A model flying boat's motor mount slides into a nacelle with 3 mm foam walls and is screwed in from the sides. Each wall needs a firm inner face for those screws. Each boat has two, so 200 a year.

Datum: middle of the motor's seat; x forward, z up, in mm.

- Room: from the mount's plate at x -3 back to x -49, where the wall starts to curve; z -31 (top of the floor, 6 thick) to -3.7 (tailplane). Across, 1.6 between the foam wall and the mount's sides.
- Two tapping screws of 2 mm each side, at x -10 and -23, z -15, with heads 3.8 across, which sink through 5 mm holes in the foam and seat on this part. They thread into the mount, which reaches back to x -29.
- The motor pulls 7 N, shared by four screws, with vibration.
- The mount is taken out now and then for service.
- Damp.

The motor pulls 15 mm above the screws and pries the mount's plate against the floor's front end, 19 mm below them. So each screw carries 7 x 34 / 19 / 4 = 3.1 N. In the 3 mm foam alone that would bear with 3.1 / (2 x 3) = 0.5 MPa, more than foam stands, and vibration would soon enlarge the hole. In 1.5 mm plywood it is 1 MPa, which wood hardly notices.

The liner fills the height between floor and tailplane, 27.3 mm, so it can be glued along its top and foot as well as to the wall. It is 42 mm long: 16 mm past the end of the mount, to spread the pull over more foam, yet ending 4 mm before the wall curves, so it stays flat.

The two holes are 2.2 mm. The screws pass freely and pull the mount up against the wood. It is laser-cut and varnished, and the same piece serves left and right.

The model, in FreeCAD:

```python
"""Nacelle liner. Side view, drawn flat from the middle of the motor's seat: y here is the brief's z, and the thickness runs along z."""

import FreeCAD as App
import Part
from FreeCAD import Vector

SHEET = 6
PLY = 1.5
FLOOR_Z, STAB_TOP = -37, 2.3
MOUNT_T = 3
MOUNT_SCREW_X, MOUNT_SCREW_Z = (-10, -23), -15
LINER_L = 42
LINER_HOLE = 2.2
FLOOR_TOP, STAB_UNDER = FLOOR_Z + SHEET, STAB_TOP - SHEET

liner = Part.makeBox(LINER_L, STAB_UNDER - FLOOR_TOP, PLY, Vector(-MOUNT_T - LINER_L, FLOOR_TOP, 0))
for x in MOUNT_SCREW_X:
    liner = liner.cut(Part.makeCylinder(LINER_HOLE / 2, PLY + 2, Vector(x, MOUNT_SCREW_Z, -1)))

result = liner
Part.show(result)
```
